Inside each end of a linear axis, a sealing strip 25 × 1 mm turns back through 180° over two rollers. Your part carries the rollers. Take z from the end block's joint face into the block, y up from the middle of the loop.

The rollers are 20 mm in diameter and 26.5 long, on 5 × 32 mm steel pins at y ±27.5, z 11. The strip's two runs leave toward the frame, inner faces at y ±37.5, pulled at about 20 N.

The block offers a pocket 33.4 wide, 80 high and 27 deep, with R4.5 corners. M4 threads lie 21.5 mm either side of centre, in recesses 12.4 wide and 3 deep.

A new strip is pushed in blind at the bottom and must come out at the top by itself. Some oil mist gets in. We build 3,200 a year.

Leading a strip blind round two rollers needs a curved wall behind them. So the part is a hood: its back follows the rollers 2 mm outside the strip, guides a new end round, and stays clear in use. Two cheeks hold the pins.

A hood with ears at 3,200 a year suits moulding, in acetal. The walls are 2.5 mm, thinning to 0.6 at the edges of the lips, with 1° of draft toward the open side and R1.3 inside where back and lips meet the cheeks. The mouths for the strip lie under the lips, and the cheeks' ends lean 5° so that the mould can shut along them.

Without its ears it measures 33 × 79 × 26.5, which leaves 0.2 mm a side across the pocket's width, and 0.5 mm above, below and behind. The ears are 3 mm thick and lie flush in their recesses. Flats on their tips leave room for the gate mark. The pin holes are reamed through both cheeks at 4.97 mm, so the pins press in and stay.

The part in CadQuery (millimetres):

```python
"""Deflector. Carries the two rollers over which a strip turns back."""

import math
import cadquery as cq

AXIS_Z = 56  # middle of the loop; this height and STRIP_Z are from the base of the linear axis
CLEAR = {4: 4.5, 5: 5.5, 6: 6.6, 8: 9.0}
PRESS = 0.03
STRIP_T = 1
STRIP_Z = 93.5
LOOP_H = 2 * (STRIP_Z - AXIS_Z)  # inside of the loop
ROLLER_D = 20
ROLLER_Z = 11
ROLLER_Y = (LOOP_H - ROLLER_D) / 2
AXLE_D = 5
DEFLECTOR_W, DEFLECTOR_H, DEFLECTOR_WALL, DRAFT = 33, 79.6, 2.5, 1
DEFLECTOR_FILLET, EAR_FILLET = 1.3, 0.5  # inside, where back and lips meet the cheeks, and at the roots of the ears
CHEEK_Y, CHEEK_LEAN = 37, 5  # the ends of the cheeks lean in from under the lips, and the mould shuts along them
GUIDE_GAP, GUIDE_LIP_Z = 2, 17.2  # the deflector's back leads the strip's end round the rollers, and stands clear of it in use
EAR_PITCH, EAR_W, EAR_T = 43, 12, 3
EAR_SPAN = 53  # over the flats on their tips, which leave room for the gate's vestige
POCKET_DEPTH = 27
POCKET_R = 4.5
SIGNS = (-1, 1)


def both_sides(*points):
    return [(s * u, v) for u, v in points for s in SIGNS]


def deflector_hood(wall):
    """The hood round both rollers, or the room inside it."""
    radius = ROLLER_D / 2 + STRIP_T + GUIDE_GAP + DEFLECTOR_WALL - wall
    cheeks = (
        cq.Workplane()
        .rect(DEFLECTOR_W - 2 * wall, 2 * DEFLECTOR_H)
        .extrude(POCKET_DEPTH, taper=DRAFT)
    )
    outline = cq.Sketch().rect(DEFLECTOR_W, DEFLECTOR_H).vertices().fillet(POCKET_R)
    pocket = cq.Workplane().placeSketch(outline).extrude(POCKET_DEPTH, taper=DRAFT)
    return (
        cq.Workplane()
        .box(DEFLECTOR_W + 2, 2 * (ROLLER_Y + radius), 2 * (ROLLER_Z + radius))
        .edges("|X")
        .fillet(radius)
        .intersect(cheeks)
        .faces("<X or >X")
        .edges()
        .filter(lambda e: e.Center().z > 1)
        .fillet(DEFLECTOR_FILLET + DEFLECTOR_WALL - wall)
        .intersect(pocket)
    )


def deflector_mouths(reach):
    """What is left open under both lips for the strip, out to reach."""
    foot = CHEEK_Y - GUIDE_LIP_Z * math.tan(math.radians(CHEEK_LEAN))
    return (
        cq.Workplane("YZ", origin=(-reach, 0, 0))
        .polyline([(foot, 0), (reach, 0), (reach, GUIDE_LIP_Z), (CHEEK_Y, GUIDE_LIP_Z)])
        .close()
        .extrude(2 * reach)
        .edges("|X")
        .edges(">Z")
        .edges("<Y")
        .fillet(DEFLECTOR_FILLET)
        .mirror("XZ", union=True)
    )


def deflector_moulding():
    ears = (
        cq.Workplane()
        .slot2D(EAR_PITCH + EAR_W, EAR_W)
        .extrude(EAR_T)
        .intersect(cq.Workplane().box(EAR_SPAN, 2 * EAR_W, 4 * EAR_T))
    )
    holes = (
        cq.Workplane()
        .pushPoints(both_sides((EAR_PITCH / 2, 0)))
        .circle(CLEAR[4] / 2)
        .extrude(EAR_T)
    )

    def is_root(edge):
        c = edge.Center()
        return 1 < c.z < EAR_T + 0.01 and abs(abs(c.x) - DEFLECTOR_W / 2) < 0.1 and abs(c.y) < EAR_W

    return (
        deflector_hood(0)
        .union(ears)
        .edges()
        .filter(is_root)
        .fillet(EAR_FILLET)
        .cut(deflector_hood(DEFLECTOR_WALL))
        .cut(deflector_mouths(DEFLECTOR_H))
        .cut(holes)
    )


axles = (
    cq.Workplane("YZ", origin=(-DEFLECTOR_W / 2, 0, 0))
    .pushPoints(both_sides((ROLLER_Y, ROLLER_Z)))
    .circle((AXLE_D - PRESS) / 2)
    .extrude(DEFLECTOR_W)
)

result = deflector_moulding().cut(axles)
```
